Background: this seal holds the top or bottom edge of a double-glazed unit in the aluminium frame of a cooler door, and keeps air and water out.

Sizes are measured inward from the rail's outer edge (u) and back from the door's face (v).
- Frame channel: floor at u = 22.3, mouth at u = 35, walls at v = 2 and v = 26.
- Glass unit: edge at u = 27, faces at v = 4 and v = 24. Its thickness varies by ±1.5 mm.
- Packers 3 mm thick, 50 mm long and 20 mm wide lie between seal and glass edge and carry the glass.
- The rail is 530 mm long at its outer edge and meets the side rails at 45°, as does the seal.
- One side sees about 3 °C, the other up to 30 °C, with condensation.
- Two a door, 8,000 a year.

A soft channel can seal both faces of the glass and line the frame in one piece. It is extruded in EPDM rubber, which stays supple in the cold and wet, and mitred at both ends.

The outside fills the 24 mm frame channel. The floor is 1.7 mm thick, which puts its inner face at u = 24, just under the 3 mm packers. The legs are 0.5 mm, leaving 1.5 mm beside a nominal pane.

Two slanting lips on each leg close that gap. They are 0.5 mm thick too. Free, their tips stand 8.7 mm from the middle of the glass, whose face is at 10 mm, so each is bent back by 1.3 mm. A unit 1.5 mm thinner still bends them by 0.55 mm; tips at 9.2 mm would touch it by only 0.05 mm a side, which the tolerance of extruded rubber can use up. One 1.5 mm thicker leaves 0.75 mm for the folded lips; legs of 0.8 mm would leave 0.45 mm, less than a lip's own thickness and too little to push the frame on. The free tips are 2 mm nearer the floor than their roots, so the glass folds them inward. A folded lip reaches up to 3.7 mm from its root, so the two stand 4 mm apart and don't pile up. Two lips a side leave a second barrier if water passes the first.

The mitres make the seal 485 mm long at its floor and 460 mm at its mouth. The seals in the side rails hold the same glass and meet this one there, so their designer is asked for the same section: legs and lips of 0.5 mm, tips 8.7 mm from the middle of the glass and lips 4 mm apart.

The part in OpenSCAD (millimetres):

```openscad
// Short glazing seal.

$fn = 96;

HALF = 265;
FRONT = -45;
FRAME_W = 35;
WALL = 2;
KEY_WALL = 18;
KEY_PLAY = 0.15;
CHAMBER_W = KEY_WALL + 2 * KEY_PLAY;
CHAMBER_D = 24;
GLASS_U = 27;
PANE = 3;
CAVITY = 14;
PACKER = [50, 3, CAVITY + 2 * PANE];
SEAL_SQUEEZE = 1.3;
HINGE_V = 14;

length = 2 * HALF;

module seal_section() { // a channel with two lips a side, which the glass folds back
    half = CHAMBER_D / 2;
    tip = CAVITY / 2 + PANE - SEAL_SQUEEZE;
    leg = half - 0.5; // legs and lips are thin, to fit beside the thickest glass
    lips = [
        for (u = [FRAME_W, FRAME_W - 4])
            for (point = [[u, leg], [u - 2, tip], [u - 2.4, tip + 0.3], [u - 0.6, leg]])
                point
    ];
    side = concat(
        [[2 * WALL + CHAMBER_W, half], [FRAME_W, half]],
        lips,
        [[GLASS_U - PACKER[1], leg]]
    );
    polygon(concat(
        [for (p = side) [p[0], HINGE_V - p[1]]],
        [for (i = [len(side) - 1 : -1 : 0]) [side[i][0], HINGE_V + side[i][1]]]
    ));
}

module bar() {
    rotate([90, 0, 90])
        linear_extrude(height = length, center = true)
            seal_section();
}

module mitre() {
    linear_extrude(height = -4 * FRONT, center = true)
        polygon([[-length / 2, 0], [length / 2, 0], [0, length / 2]]);
}

intersection() {
    bar();
    mitre();
}
```
